- Carries one end of a steel belt clamp along an aluminium channel, without oil, at up to 1.4 m/s.
- Datum: the belt's land (the plane between its teeth), the channel's middle, and the clamp's tip.
- Channel: 72 wide, floor 9.56 below the land. Its joints may step by 0.2.
- Belt: 50 wide, from 3.4 below to 2.5 above the land; it passes through and mustn't be touched.
- Clamp: 70 wide, top face 7.9 above the land, with two M5 threads 19 to each side and 10 behind the tip.
- A steel flag runs past on one side, 35 from the middle and more than 8.5 above the land.
- Load: about 25 N of weight. With no cart fitted, its front meets the end housing at slow speed.
- Sixty a year.

Dry sliding on anodised aluminium under 25 N suits acetal. At sixty a year it is milled from plate, with no mould to pay for.

The shoe stands astride the belt. Its tunnel is 54 wide with the roof 3.5 above the land, so the belt has 2 mm at each side and 1 mm above. Two legs, 8.7 wide, reach down to the channel's floor. The body is 71.4 wide and has 0.3 mm a side in the channel. The sole's edges carry 1.5 mm ramps, which ride over joint steps of 0.2.

A 5 mm thick lap runs 20 mm back over the clamp's top face and takes the two M5 screws. This upper part is only 68 wide, to pass the flag with 1 mm to spare. The body reaches 50 mm ahead of the clamp, so plastic meets the housing first.

The part in CadQuery (millimetres):

```python
"""Glide shoe. It stands astride the belt before the clamp's tip, and laps onto the clamp's top face."""

import cadquery as cq

CLEARANCE = {3: 3.4, 4: 4.5, 5: 5.5, 6: 6.6, 8: 9, 10: 11, 12: 13.5, 16: 18, 20: 22}
TAIL_TOP = 7.9
SHOE_W, SHOE_L, SHOE_R, SHOE_SOLE, SHOE_RAMP = 71.4, 50, 4, -9.5, 1.5  # the ramps ride over the channel's joints
SHOE_ROOF_W, SHOE_LAP, SHOE_LAP_T, SHOE_TUNNEL_W, SHOE_TUNNEL_ROOF = 68, 20, 5, 54, 3.5
SHOE_TOP, SHOE_SCREWS = TAIL_TOP + SHOE_LAP_T, [(x, SHOE_LAP / 2) for x in (-19, 19)]

FROM_TIP = (True, False, False)

shoe = (
    cq.Workplane("XY", origin=(0, -SHOE_L, SHOE_SOLE))
    .box(SHOE_W, SHOE_L, TAIL_TOP - SHOE_SOLE, centered=FROM_TIP)
    .edges("|Z")
    .fillet(SHOE_R)
    .faces("<Z")
    .edges()
    .chamfer(SHOE_RAMP)
)
roof = (
    cq.Workplane("XY", origin=(0, -SHOE_L, TAIL_TOP))
    .box(SHOE_ROOF_W, SHOE_L + SHOE_LAP, SHOE_LAP_T, centered=FROM_TIP)
    .edges("|Z")
    .fillet(SHOE_R)
)
tunnel = cq.Workplane("XY", origin=(0, -SHOE_L, SHOE_SOLE)).box(
    SHOE_TUNNEL_W, SHOE_L, SHOE_TUNNEL_ROOF - SHOE_SOLE, centered=FROM_TIP
)

result = (
    shoe.union(roof)
    .cut(tunnel)
    .faces(">Z")
    .workplane(origin=(0, 0, SHOE_TOP))
    .pushPoints(SHOE_SCREWS)
    .hole(CLEARANCE[5], SHOE_LAP_T)
)
```
